This is the wet housing of a small centrifugal pump on a spraying drone. Depths are from the motor's face, along the shaft. The face has an O-ring groove from 44.4 to 48.6 mm across, and four M3 threads at 29 mm radius, at 45° to the vertical. The impeller is 39 mm across and reaches 12.8 mm deep. Liquid comes in through a 16.5 mm socket on the axis, with its mouth 20 mm deep and its floor at 31.6; a 13 x 2 O-ring seals there. It leaves sideways, 8 mm deep, into a hose with 6 mm bore. A plate lies 27.8 mm above the axis. The pump gives 6 litres a minute, and up to 3 bar when blocked. Pesticides run through it. 60,000 a year.

PP-GF30 stands up to most pesticides and stays stiff. The chamber is 43 mm across and 14 deep, which leaves 2 mm round the impeller and 1.2 mm in front of it. The side wall is 3.5 mm, so 3 bar gives 0.3 x 21.5 / 3.5 = 1.8 MPa. The flat end is only 2.5 mm and works much harder: as a plate held fast at its edge it bends at 0.75 x 0.3 x (21.5 / 2.5)² = 17 MPa. PP-GF30 breaks at about 70 MPa, so it holds. Its flat rim covers the motor's O-ring.

A true spiral with a tangential outlet would pump better. I keep the chamber round and the outlet radial, because one straight slide then cores it. The outlet widens from 4.6 mm at the chamber to 4.9 mm and ends in an 8 mm barb.

The inlet spigot fills the socket. Its last 3.2 mm steps down to 13.4 mm and holds the O-ring, so the pump seals as it is pushed in. Four lugs take the screws. At 45° they reach only about 24 mm up and stay under the plate, though they are 32 mm long from the axis.

The model, in FreeCAD:

```python
"""Volute. Its origin is on the motor's face, and z points into the motor, so depths are negative; the outlet points to +x."""

import math

import FreeCAD as App
import Part
from FreeCAD import Vector

DRAFT = 1.0
WALL = 2.5  # mouldings
CLEAR = {2: 2.4, 2.5: 2.9, 3: 3.4, 4: 4.5, 5: 5.5, 6: 6.6}  # ISO 273 medium
Z = Vector(0, 0, 1)


def polar(radius, angle):
    return radius * math.cos(math.radians(angle)), radius * math.sin(math.radians(angle))


def slope(angle):
    return math.tan(math.radians(angle))


VOLUTE_D, VOLUTE_BORE, VOLUTE_DEPTH, VOLUTE_SCREWS = 50, 43, 14, [polar(29, 45 + 90 * k) for k in range(4)]
OUTLET_Z = -8
OUTLET_REACH = 40
INLET_END = -31
INLET_GLAND = (13.4, 16.5, 3.2)  # for an O-ring 13 x 2: inside, outside and length


def outline(corners, radius=0):
    """A flat wire through corners (u, v), or (u, v, radius) where one has a radius of its own."""
    points = [Vector(c[0], c[1], 0) for c in corners]
    bends = []
    for i, corner in enumerate(corners):
        p = points[i]
        r = corner[2] if len(corner) > 2 else radius
        if not r:
            bends.append((p, None, p))
            continue
        back = (points[i - 1] - p).normalize()
        ahead = (points[(i + 1) % len(points)] - p).normalize()
        half = back.getAngle(ahead) / 2
        reach = r / math.tan(half)
        middle = p + (back + ahead).normalize() * (r / math.sin(half) - r)
        bends.append((p + back * reach, middle, p + ahead * reach))
    edges = []
    for i, (first, middle, last) in enumerate(bends):
        if middle is not None:
            edges.append(Part.Arc(first, middle, last).toShape())
        edges.append(Part.LineSegment(last, bends[(i + 1) % len(bends)][0]).toShape())
    return Part.Wire(edges)


def rect(u0, u1, v0, v1, radius=0):
    return outline([(u0, v0), (u1, v0), (u1, v1), (u0, v1)], radius)


def rise(u0, u1, v0, v1, radius, start, end, draft):
    """A rounded rectangle extruded from start to end along z, narrowing by the draft."""
    inset = abs(end - start) * slope(draft)
    foot = rect(u0, u1, v0, v1, radius).translated(Z * start)
    head = rect(u0 + inset, u1 - inset, v0 + inset, v1 - inset, radius - inset).translated(Z * end)
    return Part.makeLoft([foot, head], True, True)


def rod(start, end, d, draft=0):
    """A round bar, d across at its start; it narrows by the draft, or widens if that is negative."""
    way = Vector(*end) - Vector(*start)
    if not draft:
        return Part.makeCylinder(d / 2, way.Length, Vector(*start), way)
    return Part.makeCone(d / 2, d / 2 - way.Length * slope(draft), way.Length, Vector(*start), way)


def spun(profile):
    """A profile of corners (radius, z) revolved about z."""
    face = Part.Face(outline(profile)).rotated(Vector(0, 0, 0), Vector(1, 0, 0), 90)
    return face.revolve(Vector(0, 0, 0), Z, 360)


def volute_outlet(past=1):
    return rod((12, 0, OUTLET_Z), (OUTLET_REACH + past, 0, OUTLET_Z), 4.4, -0.5)


r, bore, floor = VOLUTE_D / 2, VOLUTE_BORE / 2, -VOLUTE_DEPTH
step, shoulder = INLET_GLAND[0] / 2, INLET_END + INLET_GLAND[2]
spigot = [(8.25, floor - WALL, 1), (8.15, shoulder), (step, shoulder), (step - 0.05, INLET_END)]

volute = spun([(0, 0), (r - 0.15, 0), (r, OUTLET_Z), (r - 0.2, floor - WALL, 2), *spigot, (0, INLET_END)])
barb = [
    rod((0, 0, OUTLET_Z), (OUTLET_REACH - 4, 0, OUTLET_Z), 7.2),
    rod((OUTLET_REACH - 4, 0, OUTLET_Z), (OUTLET_REACH, 0, OUTLET_Z), 8, 10),
]
lug = rise(r - 3, r + 7.5, -3.6, 3.6, 3, OUTLET_Z, 0, DRAFT)
lugs = [lug.rotated(Vector(0, 0, 0), Z, 45 + 90 * k) for k in range(4)]
volute = volute.fuse(barb + lugs).removeSplitter()

inside = spun([(0, 1), (bore, 1), (bore - 0.3, floor, 1), (5.7, floor), (5.4, INLET_END - 1), (0, INLET_END - 1)])
screws = [rod((*at, OUTLET_Z - 1), (*at, 1), CLEAR[3], -0.5) for at in VOLUTE_SCREWS]
volute = volute.cut([inside, volute_outlet()] + screws).removeSplitter()

result = volute
Part.show(result)
```
